- Purpose: cover a slanting servo motor on the left of a robot's elbow.
- Datum: the elbow joint's axis at the arm's mid-plane. x forward, y left, z up.
- Neck: flat side at y = 40, with an M4 thread at x = 129, z = 84. Above z = 104 its raw cast surface stands at y = 42.
- Barrel: 188 mm across, along x at z = 195, with its left side cut flat at y = 83.
- Two pillars with M4 threads end at y = 156, at x = 176 and 208, z = 190.
- Motor: 60 mm wide, centred on x = 190. It slants down and outward from the barrel, to y = 154.5 and down to z = 12. Its cables come out of the neck. The motor stands on a round carrier 80 mm across and 22 mm thick, which reaches from x = 150 to 230.
- The forearm turns just ahead, from x = 250.
- Bumps of up to 150 N; indoor factory; flame-retardant; black.
- 400 a year.

The pillars set the depth: the crown's inner face lies on them at y = 156, and with a 2.5 mm wall the outside is at 158.5. That passes the motor by only 1.5 mm. A hard bump may press the crown onto the motor's end, so that needs a test.

I mould it in black PC-ABS V0, as a cup open toward the arm. The walls lean in by about 2 degrees or more for the draw, and the crown's edge is rounded to 10 mm. At the front it stops at x = 246, 4 mm short of the forearm.

Toward the rear, the rim sits on the neck's flat side. It is cut back 3 mm from z = 102 up, to clear the raw casting, and then follows the round part of the barrel at a 1 mm gap. The curved cut makes steep shut-offs in the mould, which the toolmaker must watch.

Two screws through the crown and one through a 4 mm ear on the neck hold it. The wall's outer face stands at x = 140.6 to 141 there, so an ear that ended at x = 141 would bite in by 0.4 mm at most and could snap off. I therefore run the ear on to x = 147, so that its whole 20 mm width meets the wall; the hollow trims what stands inside.

The part in CadQuery (millimetres):

```python
"""J4 hood."""

import cadquery as cq

ELBOW_RISE = 195
DRAFT = 2
CLEARANCE = {3: 3.4, 4: 4.5, 5: 5.5, 6: 6.6, 8: 9, 10: 11, 12: 13.5, 16: 17.5}
J4_BARREL = 188
NECK_HALF = 40
HOOD_WALL, HOOD_EAR, J4_HOOD_OUT = 2.5, 4, 158.5
J4_HOOD_EARS, J4_HOOD_POSTS = [(129, 84)], [(176, 190), (208, 190)]
J4_HOOD_RIM = [(138, 7, 34), (228, 3, 28), (246, 80, 30), (246, 222, 26), (146, 226, 22)]
J4_HOOD_CROWN = [(146, 11, 30), (224, 7, 24), (242, 84, 26), (240, 206, 22), (158, 210, 18)]


def inset(points, by):
    """An anticlockwise outline of (u, v, corner radius), moved inward."""
    moved = []
    for k, (u, v, r) in enumerate(points):
        a = (cq.Vector(u, v) - cq.Vector(*points[k - 1][:2])).normalized()
        b = (cq.Vector(*points[(k + 1) % len(points)][:2]) - cq.Vector(u, v)).normalized()
        shift = cq.Vector(-a.y - b.y, a.x + b.x) * (by / (1 + a.dot(b)))
        moved.append((u + shift.x, v + shift.y, r - by))
    return moved


def outline(points):
    """A sketch through corners (u, v, radius)."""
    corners = [p[:2] for p in points]
    sketch = cq.Sketch().polygon(corners + corners[:1])
    for u, v, r in points:
        sketch = sketch.reset().vertices(cq.selectors.NearestToPointSelector((u, v, 0))).fillet(r)
    return sketch.reset()


def cup(rim, y0, crown, y1, r):
    """A hood's solid shape: lofted from its rim to its crown, whose edge is rounded."""
    return (
        cq.Workplane("XZ", origin=(0, y0, 0))
        .placeSketch(outline(rim), outline(crown).moved(cq.Location(cq.Vector(0, 0, y0 - y1))))
        .loft(ruled=True)
        .faces(">Y")
        .edges()
        .fillet(r)
    )


y0, y1, edge = NECK_HALF, J4_HOOD_OUT, 10

shell = cup(J4_HOOD_RIM, y0, J4_HOOD_CROWN, y1, edge)
ear = cq.Sketch().rect(20, 25).vertices().fillet(5).reset()
for x, z in J4_HOOD_EARS:  # J4's runs on through the wall, and the hollow trims it
    shell = shell.union(
        cq.Workplane("ZX", origin=(x + 5.5, y0, z)).placeSketch(ear).extrude(HOOD_EAR, taper=DRAFT)
    )
shell = shell.cut(
    cup(inset(J4_HOOD_RIM, HOOD_WALL), y0, inset(J4_HOOD_CROWN, HOOD_WALL), y1 - HOOD_WALL, edge - HOOD_WALL)
)
shell = shell.cut(
    cq.Workplane("XZ", origin=(0, y0 + HOOD_EAR + 1, 0))
    .pushPoints(J4_HOOD_EARS)
    .circle(CLEARANCE[4] / 2)
    .extrude(HOOD_EAR + 2)
)

# the rim follows the barrel
shell = shell.cut(
    cq.Workplane(cq.Plane(origin=(100, 0, ELBOW_RISE), xDir=(0, 0, 1), normal=(1, 0, 0)))
    .circle(J4_BARREL / 2 + 1)
    .extrude(160)
)
shell = shell.cut(
    cq.Workplane("XZ", origin=(0, J4_BARREL / 2 - 2, 0))
    .moveTo(180, (ELBOW_RISE + 240) / 2)
    .rect(160, 240 - ELBOW_RISE)
    .extrude(60)
)
shell = shell.cut(
    cq.Workplane("XZ", origin=(0, NECK_HALF + 3, 0)).moveTo(180, 116).rect(160, 28).extrude(6)
)
shell = shell.cut(
    cq.Workplane("XZ", origin=(0, y1 + 1, 0))
    .pushPoints(J4_HOOD_POSTS)
    .circle(CLEARANCE[4] / 2)
    .extrude(HOOD_WALL + 2)
)

result = shell
```
